Two upright cheeks of a tote robot's lifting carriage, with inner faces 576 mm apart, need a cross member that keeps them parallel when the fork pulls sideways with up to 270 N. Each cheek has two holes for M6 screws from outside, 10 mm above and 10 mm below the member's axis, and the true distance varies a little, so 1 mm at each end is reserved for shims. Corners of the turning fork sweep past 25 mm in front of the axis, a fixed panel stands 17 mm behind it, totes slide across 35 mm above it, and 300 members are needed a year.

The space front to back is 42 mm, unevenly split, and a member 30 mm deep leaves 10 mm to the fork and 2 mm to the panel. Upward there is more room, so it is 40 mm high, which leaves 15 mm to the totes and is enough for two screws 20 mm apart to stop it from turning.

The load is trivial: 270 N on nearly 1,000 mm² is under 1 MPa. What counts is square ends and threads in them. A slotted aluminium profile of 6063 already has two 5 mm ports along its length, which are tapped M6, 20 mm deep, at both ends. No plates or brackets are needed.

It is sawn to 574 mm, which leaves the 1 mm at each end for shims. At 172 m a year a die of our own would not pay, so it is cut from stock profile.

The part in CadQuery (millimetres):

```python
"""Carriage tie."""

import cadquery as cq

SIDES = (1, -1)  # near, far

COLUMN_X = 326
PORT_DEPTH = 20
RAIL_GROOVE = (20.2, 2)
RAIL_X = COLUMN_X + RAIL_GROOVE[1]
RAIL_20 = dict(top=30)  # ISO 12090-1 size 20
CHEEK_T = 10
SHIM = 1
CHEEK_OUT = RAIL_X - RAIL_20["top"]
CHEEK_IN = CHEEK_OUT - CHEEK_T
TIE = (30, 40)
TIE_PORTS = [(0, -10), (0, 10)]


def tap(body, face, spots, thread, depth):
    """A thread of this depth, drawn at its major diameter."""
    return body.faces(face).workplane(origin=(0, 0, 0)).pushPoints(spots).hole(thread, depth)


def ported_ends(body, ports):
    for face in (">X", "<X"):
        body = tap(body, face, ports, 6, PORT_DEPTH)
    return body


def make_carriage_tie():
    half = CHEEK_IN - SHIM
    grooves = (
        cq.Workplane("YZ")
        .pushPoints([(0, s * TIE[1] / 2) for s in SIDES])
        .rect(8, 6)
        .extrude(half, both=True)
    )
    side_grooves = (
        cq.Workplane("YZ")
        .pushPoints([(s * TIE[0] / 2, 0) for s in SIDES])
        .rect(16, 8)
        .extrude(half, both=True)
    )
    bores = cq.Workplane("YZ").pushPoints(TIE_PORTS).circle(5 / 2).extrude(half, both=True)
    tie = (
        cq.Workplane("YZ")
        .rect(*TIE)
        .extrude(half, both=True)
        .edges("|X")
        .fillet(2)
        .cut(grooves)
        .cut(side_grooves)
        .cut(bores)
    )
    return ported_ends(tie, TIE_PORTS)


result = make_carriage_tie()
```
